Two of these pieces, one turned end for end against the other, make up each arm of a toy robot. Seen from the side with the bend as datum, one leg runs straight up to a 4.8 mm snap pin at 8 mm and a 4.8 mm cross axle with 1.84 mm arms at 16 mm, which must be gripped; the other slopes down to snap pins 8 and 40 mm from the bend, the last of which must land on the body's 8 mm grid, 32 mm forward and 24 mm down, and this leg should end in a second axle grip 48 mm from the bend. Pins have 5.8 mm collars and 5.2 mm lips, each sunk 0.8 mm in the faces, pieces stack at 8 mm pitch, children will pick up the 760 g robot by an arm, and the yearly number is 400,000.

A pin 32 mm forward and 24 mm down lies exactly five modules of 8 mm from the bend. This 3-4-5 triangle sets the angle: the short leg turns 53.1 degrees out of the long one's line.

The piece is injection moulded in ABS, 7.4 mm wide and 7.8 mm thick. Lifting the robot at the lower pin puts 7.5 N at a 32 mm lever. Across a pin hole, counting only the 6.2 mm between its recesses, that gives 240 N mm x 3.7 mm / 149 mm⁴ = 6 MPa, which leaves room for a grip further out.

Both ends have cross holes. They narrow from 1.9 mm at the faces to about 1.82 mm at the waist, so they grip a 1.84 mm axle arm by 0.02 mm. A T-shaped slot beside each one lets it spring instead of cracking.

The other holes are round, 4.9 mm, with recesses for collars and lips. Pockets between them keep the walls near 1.1 mm. The mould parts at mid height.

The model, in FreeCAD:

```python
"""Bent beam, with the bend at the origin and the holes along z. The long leg lies along -x; the short one, which the brief stands upright, leans 53.1 degrees from +x toward +y."""

import math
import FreeCAD as App
import Part
from FreeCAD import Vector

M = 8
BEAM_W, BEAM_T = 7.4, 7.8
BORE = 4.9
RECESS_D, RECESS_H = 6, 0.8
SHOULDER = BEAM_T / 2 - RECESS_H  # from the middle of a hole to the face that a pin's lip catches on
RING_D, POCKET_W, WEB = 7.1, 5.2, 2  # the cored pockets between two holes
CROSS_D, CROSS_ARM = 4.9, 1.9  # a cross hole at its mouth; the draft closes it until its waist grips the axle's arms by 0.02
RELIEF_W, RELIEF_AT = 1.1, (3.4, 4.4)  # the T slot that lets a beam's cross hole spring
BEND = math.degrees(math.atan2(4, 3))  # bent beam: the 3-4-5 angle
DRAFT = 0.6
O = Vector(0, 0, 0)
X = Vector(1, 0, 0)
Z = Vector(0, 0, 1)


def strip(x0, x1, width, start, end):
    """A bar along x with its full width at the height start, its sides narrowing by the draft to end."""
    a = width / 2
    b = a - lean(abs(end - start))
    profile = Part.makePolygon([
        Vector(x0, -a, start), Vector(x0, a, start),
        Vector(x0, b, end), Vector(x0, -b, end), Vector(x0, -a, start),
    ])
    return Part.Face(profile).extrude(Vector(x1 - x0, 0, 0))


def block(x0, x1, width):
    """A rectangular core from the height M / 2 down to 0, with all four walls drafted."""
    d, w = lean(M / 2), width / 2
    wedge = Part.makeWedge(x0, 0, -w, -w + d, x0 + d, x1, M / 2, w, w - d, x1 - d)
    wedge.rotate(O, X, -90)
    wedge.translate(Vector(0, 0, M / 2))
    return wedge


def round_end(start, angle):
    """A sector of the beam's round end, from the angle start."""
    height = BEAM_T / 2
    cone = Part.makeCone(BEAM_W / 2, BEAM_W / 2 - lean(height), height, O, Z, angle)
    return cone.rotated(O, Z, start)


def lean(depth):
    return depth * math.tan(math.radians(DRAFT))


def at(leg, x, shape):
    """The shape, moved to x along a leg."""
    place = leg * App.Placement(Vector(x, 0, 0), App.Rotation())
    return shape.transformed(place.toMatrix())


def polar(radius, angle):
    return Vector(radius * math.cos(math.radians(angle)), radius * math.sin(math.radians(angle)), 0)


def pin_hole():
    """The upper half of a hole along z with its recess."""
    bore = Part.makeCone(BORE / 2, BORE / 2 + lean(SHOULDER), SHOULDER)
    recess = Part.makeCone(RECESS_D / 2, RECESS_D / 2 + 0.02, M / 2 - SHOULDER, Vector(0, 0, SHOULDER))
    return bore.fuse(recess)


def cross_hole():
    along = block(-CROSS_D / 2, CROSS_D / 2, CROSS_ARM)
    across = block(-CROSS_ARM / 2, CROSS_ARM / 2, CROSS_D)
    return along.fuse(across).removeSplitter()


def pocket():
    """The cored pocket on the +z side between two neighbouring holes along x."""
    depth = M / 2 - WEB / 2
    core = strip(-M / 2 + 1, M / 2 - 1, POCKET_W, M / 2, WEB / 2)
    ring = Part.makeCone(RING_D / 2 + lean(depth), RING_D / 2, depth, Vector(M / 2, 0, WEB / 2))
    return core.cut(ring).cut(ring.rotated(O, Z, 180))


def relief():
    near, far = RELIEF_AT
    stem = block(CROSS_D / 2 - 0.3, far, RELIEF_W)
    bar = block(near, far, POCKET_W - 0.8)
    return stem.fuse(bar).removeSplitter()


# Each leg runs from its cross hole to the bend, with this many modules between them
LEGS = [
    (App.Placement(Vector(-6 * M, 0, 0), App.Rotation(Z, 0)), 6),
    (App.Placement(polar(2 * M, BEND), App.Rotation(Z, BEND + 180)), 2),
]

# The beam is the same on both sides of its parting at z = 0, so the upper half is made first
pin, cross, core, slot = pin_hole(), cross_hole(), pocket(), relief()
bodies = [round_end(-90, BEND)]
tools = [pin]
for leg, count in LEGS:
    bodies.append(at(leg, 0, strip(0, count * M, BEAM_W, 0, BEAM_T / 2)))
    bodies.append(at(leg, 0, round_end(90, 180)))
    tools.append(at(leg, 0, cross))
    tools.append(at(leg, 0, slot))
    tools += [at(leg, k * M, pin) for k in range(1, count)]
    tools += [at(leg, (k + 0.5) * M, core) for k in range(count)]

half = bodies[0].multiFuse(bodies[1:]).removeSplitter()
for tool in tools:
    half = half.cut(tool)

result = half.fuse(half.mirror(O, Z)).removeSplitter()
Part.show(result)
```
